A 750 W servo motor needs its shaft. The motor's mounting face is z = 0, with z toward the driven machine.

- Output: plain, 19 mm across, 35 mm long, gripped by a clamp hub.
- Front ball bearing, 20 x 47 x 14, at z = -17 to -3.
- Magnet rotor with a 24 mm bore, pressed on, at z = -66 to -26. It has to sit right lengthwise under its stator.
- Rear ball bearing, 15 x 35 x 11, at z = -97 to -86, pushed forward by a 90 N spring.
- At z = -98 a magnet holder is glued to the shaft's end by a stub 5.94 mm across and 6 mm long. The angle sensor reads this magnet, so it must run true.

Speed is 3,000 rpm and torque up to 7.2 N m, reversing. Motors needed: 300 a year.

Strength is no issue: 7.2 N m on 19 mm diameter makes about 5 MPa of shear. What matters is that rotor, bearings, output and magnet share one axis. So the shaft is turned from both ends in 42CrMo4, and all its seats are ground in one holding. That means between centres, so each end has a 60° seat for one. A solid output end would give a centre no hold, so it has a centre hole, 6.7 mm across at the mouth, with a 3.15 mm pilot, 7 mm deep in all. The rear hole has a 60° mouth, 7 mm across, since in a common 90° chamfer a centre would bear only on the inner edge. The centre's point reaches 6.1 mm into this hole, and so clears its floor at 7 mm. Mouth and hole are turned in one setting, which puts the magnet's hole on the axis of the ground seats.

The thickest part is a 28 mm collar, 9 mm long, between rotor and front bearing. The rotor is pressed on from the rear until it meets the collar, which sets it under the stator, and the front bearing stops against the other side. From there the diameters fall toward both ends, so every part slides over smaller seats to reach its own.

The rotor's seat is 24.03 mm for the press fit. Behind it, 20 mm of diameter gives the rear bearing its shoulder, and takes the spring's push. The output is ground to 18.99 mm and has no keyway, since a clamp grips it all round. A 6 mm hole, 7 mm deep, takes the holder's stub with room for glue.

The model, in FreeCAD:

```python
"""Motor shaft, drawn from its rear end: z = 0 here is z = -98 in the brief, and the mounting face is at z = 98.
Names that end in _AT count from another point, 136 mm in front of the mounting face."""

import FreeCAD as App
import Part
from FreeCAD import Vector

EDGE = 0.5              # lead-in chamfer on every sharp edge
PRESS = 0.03
SEAT = 0.01
FRONT_BEARING, REAR_BEARING = (20, 47, 14), (15, 35, 11)
ADAPTER_AT = -136
SHAFT_D, SHAFT_L = 19, 35
STATOR_AT = -202
STATOR_L = 40
ROTOR_BORE = 24
FRONT_BEARING_AT, REAR_BEARING_AT, SHAFT_AT = -153, -233, -234
HOLDER_SHANK = (6, 6)
SHAFT_END = ADAPTER_AT + SHAFT_L - SHAFT_AT             # the output's face, from the rear end
CONE_60 = 0.866                                         # depth of a 60° cone for each mm that its diameter falls
REAR_MOUTH = 7                                          # these seat the grinder's centres
CENTRE_PILOT, CENTRE_MOUTH, CENTRE_DEPTH = 3.15, 6.7, 7

# A step is (diameter, to z); the first starts at z = 0.
SHAFT = [
    (REAR_BEARING[0] + SEAT, REAR_BEARING_AT + REAR_BEARING[2] - SHAFT_AT),
    (20, STATOR_AT - SHAFT_AT),
    (ROTOR_BORE + PRESS, STATOR_AT + STATOR_L - SHAFT_AT),
    (28, FRONT_BEARING_AT - SHAFT_AT),
    (FRONT_BEARING[0] + SEAT, ADAPTER_AT - SHAFT_AT),
    (SHAFT_D - SEAT, SHAFT_END),
]


def contour(steps, edge):
    """The corners of an outside in the XZ plane, with its sharp edges broken."""
    corners, z = [], 0
    for d, to in steps:
        corners += [Vector(d / 2, 0, z), Vector(d / 2, 0, to)]
        z = to
    path, points = [Vector(0, 0, 0), *corners, Vector(0, 0, z)], []
    for a, b, c in zip(path, path[1:], path[2:]):
        u, v = b - a, c - b
        size = min(edge, u.Length / 2, v.Length / 2)
        u.normalize()
        v.normalize()
        if v.cross(u).y > 0.99:
            points += [b - u * size, b + v * size]
        else:
            points.append(b)
    return points


# Centre holes, from the front face down to the rear end
centres = [
    Vector(CENTRE_MOUTH / 2, 0, SHAFT_END),
    Vector(CENTRE_PILOT / 2, 0, SHAFT_END - CONE_60 * (CENTRE_MOUTH - CENTRE_PILOT)),
    Vector(CENTRE_PILOT / 2, 0, SHAFT_END - CENTRE_DEPTH),
    Vector(0, 0, SHAFT_END - CENTRE_DEPTH),
    Vector(0, 0, HOLDER_SHANK[1] + 1),
    Vector(HOLDER_SHANK[0] / 2, 0, HOLDER_SHANK[1] + 1),
    Vector(HOLDER_SHANK[0] / 2, 0, CONE_60 * (REAR_MOUTH - HOLDER_SHANK[0])),
    Vector(REAR_MOUTH / 2, 0, 0),
]

# The half section, revolved about Z
points = contour(SHAFT, EDGE) + centres
half = Part.Face(Part.makePolygon(points + [points[0]]))
shaft = half.revolve(Vector(0, 0, 0), Vector(0, 0, 1), 360)

result = shaft
Part.show(result)
```
